- Joins a 16 mm motor to its planetary gearhead.
- Motor face (datum): pilot 5.98 diameter, 1 high; two M1.6 threads on a 10 circle, 2.5 deep. The screws are M1.6 × 4, with heads 3 across and 1.6 high.
- Gearhead housing: inside thread M15 × 0.5. It clamps a 0.3 washer, 5.6 bore, against this part at 3.8 from the datum. Planets run just beyond the washer.
- Motor shaft: carries a 5 washer and a 4 collar, both turning inside this part.
- Loads: stator torque of 6 mN m; 0.5 N m while the housing is screwed on.
- Dry, up to about 90 °C; 500 needed a year.

The screws go on first and the gearhead's housing then screws over everything, so the heads must vanish below the washer. I sink them 1.8 mm in the 3.8 mm length. That leaves 2 mm under each head, 2 mm of screw in the motor and 0.2 mm above the head.

Loads are slight, so 6061 will do, turned with its M15 thread in the lathe and then drilled.

One 6 mm bore runs right through. It centres on the motor's pilot with 0.02 mm of play and gives the 5 mm washer and the collar room to turn. The recesses are 3.3 mm wide: on the 10 mm circle they leave 0.35 mm to the bore and 0.85 mm to the thread's crest. Chamfers on both thread ends start the housing straight.

CAD program (CadQuery, mm):

```python
"""Rear flange."""

import cadquery as cq

LEAD_IN = 0.3  # chamfer on the bore's motor end and on both thread ends
M16_CLEAR = 1.8
B694 = (4, 11, 4)  # static rating 350 N
WEB_T = 1.7
GEARHEAD_L = 27
REAR_THREAD = 15
CARRIER_T = 2
OUTPUT_T = 2.5
OUTPUT_BOSS = (6, 2.6)
NARROW, WIDE, GEAR_GAP = 2, 3.5, 0.1  # face widths
WASHER_T = 0.3
BEARING_X = -WEB_T - B694[2]  # rear faces from here on
OUTPUT_X = BEARING_X - OUTPUT_BOSS[1] - OUTPUT_T
STAGE3_X = OUTPUT_X - GEAR_GAP - WIDE
CARRIER2_X = STAGE3_X - GEAR_GAP - CARRIER_T
STAGE2_X = CARRIER2_X - GEAR_GAP - NARROW
CARRIER1_X = STAGE2_X - GEAR_GAP - CARRIER_T
STAGE1_X = CARRIER1_X - GEAR_GAP - NARROW
WASHER_X = STAGE1_X - GEAR_GAP - WASHER_T
REAR_FLANGE_L = WASHER_X + GEARHEAD_L
MOTOR_PILOT_D = 6
MOTOR_CIRCLE = 10
MOTOR_SCREW_GRIP, MOTOR_SCREW_RECESS = 2, 3.3

flange = (
    cq.Workplane("XY")
    .circle(REAR_THREAD / 2)
    .circle(MOTOR_PILOT_D / 2)
    .extrude(REAR_FLANGE_L)
    .faces("<Z")
    .edges()
    .chamfer(LEAD_IN)
    .faces(">Z")
    .edges(cq.selectors.RadiusNthSelector(-1))
    .chamfer(LEAD_IN)
    .faces(">Z")
    .workplane(origin=(0, 0, REAR_FLANGE_L))
    .polarArray(MOTOR_CIRCLE / 2, 0, 360, 2)
    .cboreHole(M16_CLEAR, MOTOR_SCREW_RECESS, REAR_FLANGE_L - MOTOR_SCREW_GRIP)
)

result = flange
```
